A servo reads its position from a potentiometer under the output gear. This piece joins the two. Heights in mm from the tip of the potentiometer's shaft.

- Shaft: 1.6 across, with a flat 0.4 from its axis. The potentiometer's fixed collar ends at -2.7.
- Gear: a slot 2.4 wide and 4.8 long, open downwards, with parallel sides from 3.4 to 4.5 and a flared mouth below.
- Between them it turns in a fixed bore of 3.5, which ends at 1.9, and must not touch it.
- Any lost motion becomes an error of position, so there must be none at either end.
- The gear is lowered onto it blind, and the two axes may be slightly apart.
- The torque is only the potentiometer's friction.
- 20,000 a year, -20 to +60 C.

Freedom from play is had here by springing, not by close tolerances, so I mould it in acetal, which is springy and slides well.

The upper end is a tab 2.48 mm wide, 0.08 more than the slot, split by a 0.8 mm slit. Each half bends in by 0.04 mm and presses on the slot's side with about 2.5 N. The tab is only 3 mm long in a slot of 4.8, so it can sit off centre along it. Its top edges are chamfered to enter the flare.

The lower end is a 3.2 mm hub, 0.15 mm clear of the bore all round. Its hole follows the flatted shaft but is 0.04 mm tight on the flat. The hole's floor stops on the shaft's tip, which sets the height. One side of the hub is flat as well. The gate goes there, where its remnant has 0.5 mm of room.

The part in CadQuery (millimetres):

```python
"""Drive coupler. The tab's +Y flank runs on down the hub, as a flat that keeps the gate's vestige off the case's bore.

z = 0 is the hub's lower end, 2.3 below the tip of the potentiometer's shaft. COUPLER_Z and POT_SHAFT_TOP are the heights
of that end and that tip above the servo's underside.
"""

import cadquery as cq

EDGE = 0.15  # chamfer on the tab's top; the hole's mouth is coned by twice as much
POT_SHAFT_D = 1.6
POT_SHAFT_FLAT = 0.4
POT_SHAFT_TOP = 18.5
COUPLER_D, COUPLER_Z, COUPLER_H, TAB_W, TAB_H = 3.2, 16.2, 3.1, 2.48, 3.5  # it stops on the shaft's end
TAB_SLIT, FLAT_GRIP = 0.8, 0.04  # each leaf bends 0.04 over 2.6 and presses with 2.5 N, and the flat is tight: no lost motion
DRAFT = 0.5
UP = (True, True, False)


def coupler_hole():
    """Takes the potentiometer's flatted shaft as far as its floor; the mouth is coned, flat and all."""
    profile = (
        cq.Sketch()
        .circle(POT_SHAFT_D / 2)
        .push([(0, POT_SHAFT_FLAT - FLAT_GRIP + POT_SHAFT_D / 2)])
        .rect(POT_SHAFT_D, POT_SHAFT_D, mode="s")
    )
    mouth = cq.Solid.makeCone(POT_SHAFT_D / 2 + 2 * EDGE, 0, POT_SHAFT_D / 2 + 2 * EDGE)
    return cq.Workplane().placeSketch(profile).extrude(POT_SHAFT_TOP - COUPLER_Z).union(cq.Workplane(obj=mouth))


hole = coupler_hole()
part = cq.Workplane().circle(COUPLER_D / 2).extrude(COUPLER_H + TAB_H, taper=DRAFT)
for side, z in ((1, 0), (-1, COUPLER_H)):
    part = part.cut(
        cq.Workplane(origin=(0, side * (TAB_W + COUPLER_D) / 2, z))
        .box(COUPLER_D, COUPLER_D, COUPLER_H + TAB_H, centered=UP)
    )
part = part.faces(">Z").edges().chamfer(EDGE)
part = part.cut(cq.Workplane(origin=(0, 0, COUPLER_H)).box(COUPLER_D, TAB_SLIT, TAB_H, centered=UP))

result = part.cut(hole)
```
